This floor carries a 36 kg benchtop chiller on four feet at x ±83, y ±174 mm, from the middle of its upper face, and a 10.4 kg compressor on mounts at x ±51, y −26.5 and 138.5. Front and rear frames, outer faces at y ±207.3 and side flanges 22 deep at x ±112.1, are fixed at x ±45, y −194.3 and x 0 and ±60, y 194.3; fan shroud at x ±45, y −101.1; side panels from below at x ±100, y 0 and ±125; a drier clip at x 80, y 8. A grille, face at y −220, stands on tabs 20 wide and 4.5 deep at x ±60, rear faces at y −210, and must stop at 20° of forward tilt; a 15 mm drip hose passes at x −50, y 168, leaked propane must fall out, and 1,500 are made yearly.

On average, each of the four feet takes 36 × 9.81 / 4 = 88 N, and the compressor sits between them. The floor is 2 mm DC01 steel, laser-cut, folded and powder-coated. Its sides turn up 18 mm. Over the 348 mm between feet, a flat sheet 224 wide would sag by up to 102 × 348³ / (48 × 210,000 × 149) = 2.9 mm under the compressor's 102 N.

The upturned sides end 24 mm short of the frames' faces, so they clear the 22 mm flanges by 2. In front, a sill 186.6 wide runs out 12.7 mm under the grille. Its two slots are 21 wide, and their rear edges lie where the tabs bear at 20° of tilt.

Propane is heavier than air and leaves through 52 slots of 4 × 30 mm. Feet, compressor and side panels screw into pressed nuts, for which the holes are 6.4, 8.7 and 5.4 mm. A 16 mm hole passes the drip hose.

The model, in CadQuery:

```python
"""Base. The origin lies midway between the frames on the floor's underside, 2 mm below the brief's datum; z points up."""

import math
import cadquery as cq

T = 1.2  # panels, frames, deck and tank; inside bend radius one thickness
THICK = 2  # base, shelf and brackets
BEND, THICK_BEND = 2 * T, 2 * THICK  # outside bend radii
FLANGE = 22  # a flange that takes screws
CLEAR = {3: 3.4, 4: 4.8, 5: 5.5}
CLINCH = {3: (4.2, 6.3, 1.5), 4: (5.4, 7.9, 2), 5: (6.4, 8.7, 2), 6: (8.7, 11, 4)}  # clinch nuts: hole, body, height
WIDTH = 230
SKIRT_PLAY = 0.5  # for the side panels' paint and the folds' tolerance
BODY_X, BODY_Y = WIDTH / 2 - T - SKIRT_PLAY, 220
FOOT_X = 83
FOOT_Y = 174
MAGNET_H = 11.5
FRAME_X, FRAME_Y = BODY_X - T, BODY_Y - T - MAGNET_H
INNER_Y = FRAME_Y - T
POST_W = 19.5
POST_X = BODY_X - POST_W
SLOT_W, SLOT_L = 4, 30
FLOOR_VENT = (13, 120, 4, 35, 123)  # lets leaked propane fall out
FASCIA_X = POST_X - 0.5
TAB_X, TAB_W, TAB_PLAY, TAB_BACK, TAB_DROP, GRILLE_TILT = 60, 20, 0.5, 10, 4.5, 20  # the grille's tabs
BASE_WALL = 18
HOSE_D = 15
DRIP_OUTLET = (-50, 168)
CONDENSER_D = 92
SHROUD_Y = -INNER_Y + CONDENSER_D
COMP_Y = 56
COMP_HOLES = (102, 165)
DRIER_X = 99
CLIP_Y = 8
CLIP_POST_D = 7.1
CLIP_REACH = 19
FOOT_GAUGE = 13
FOOT_SCREW_X, REAR_SCREW_PITCH, SIDE_SCREW_X, SIDE_SCREW_PITCH = 45, 60, 100, 125  # under the base
SIDES = (1, -1)


def corners(w, h):
    return [(i * w / 2, j * h / 2) for i in SIDES for j in SIDES]


CLIP_AT = (DRIER_X - CLIP_REACH, CLIP_Y)
MOUNTS = [(x, COMP_Y + y) for x, y in corners(*COMP_HOLES)]
FEET = corners(2 * FOOT_X, 2 * FOOT_Y)
FRONT_FRAME_SCREWS = [(s * FOOT_SCREW_X, FOOT_GAUGE - FRAME_Y) for s in SIDES]
REAR_PANEL_SCREWS = [(k * REAR_SCREW_PITCH, FRAME_Y - FOOT_GAUGE) for k in (-1, 0, 1)]
SHROUD_FOOT_SCREWS = [(s * FOOT_SCREW_X, SHROUD_Y + FOOT_GAUGE) for s in SIDES]
BASE_NUTS = [(s * SIDE_SCREW_X, k * SIDE_SCREW_PITCH) for s in SIDES for k in (-1, 0, 1)]


def window(x0, x1, y0, y1):
    """A rectangle of the floor's thickness."""
    return cq.Workplane("XY").moveTo((x0 + x1) / 2, (y0 + y1) / 2).rect(x1 - x0, y1 - y0).extrude(THICK)


def vent(columns, width, rows, pitch, top):
    return (
        cq.Workplane("XY", origin=(0, top - ((rows - 1) * pitch + SLOT_L) / 2, 0))
        .rarray(width / (columns - 1), pitch, columns, rows)
        .slot2D(SLOT_L, SLOT_W, 90)
        .extrude(THICK)
    )


wall_y, flat_x = FRAME_Y - FLANGE - 2, FRAME_X - THICK_BEND
tilt = math.radians(GRILLE_TILT)
slot_back = -BODY_Y + BEND + (TAB_BACK - BEND) * math.cos(tilt) + (BEND + TAB_DROP) * math.sin(tilt)  # the tipped grille's tabs bear here

# the floor with its two side walls folded up
inside = (
    cq.Workplane("XY", origin=(0, 0, THICK))
    .box(2 * (FRAME_X - THICK), 2 * wall_y, BASE_WALL - THICK, centered=(True, True, False))
    .edges("|Y and <Z")
    .fillet(THICK_BEND - THICK)
)
base = (
    cq.Workplane("XY")
    .box(2 * FRAME_X, 2 * wall_y, BASE_WALL, centered=(True, True, False))
    .edges("|Y and <Z")
    .fillet(THICK_BEND)
    .cut(inside)
)
base = base.union(window(-flat_x, flat_x, -FRAME_Y, FRAME_Y))
base = base.union(window(-FASCIA_X, FASCIA_X, -BODY_Y, -FRAME_Y))  # the sill under the grille
for x in (-TAB_X, TAB_X):
    base = base.cut(window(x - TAB_W / 2 - TAB_PLAY, x + TAB_W / 2 + TAB_PLAY, -BODY_Y + TAB_BACK - BEND, slot_back))
base = base.cut(vent(*FLOOR_VENT))

base = (
    base.copyWorkplane(cq.Workplane("XY", origin=(0, 0, THICK)))
    .pushPoints(FRONT_FRAME_SCREWS + REAR_PANEL_SCREWS + SHROUD_FOOT_SCREWS)
    .hole(CLEAR[4])
    .pushPoints(BASE_NUTS)
    .hole(CLINCH[4][0])
    .pushPoints(FEET)
    .hole(CLINCH[5][0])
    .pushPoints(MOUNTS)
    .hole(CLINCH[6][0])
    .pushPoints([CLIP_AT])
    .hole(CLIP_POST_D)
    .pushPoints([DRIP_OUTLET])
    .hole(HOSE_D + 1)
)

result = base
```
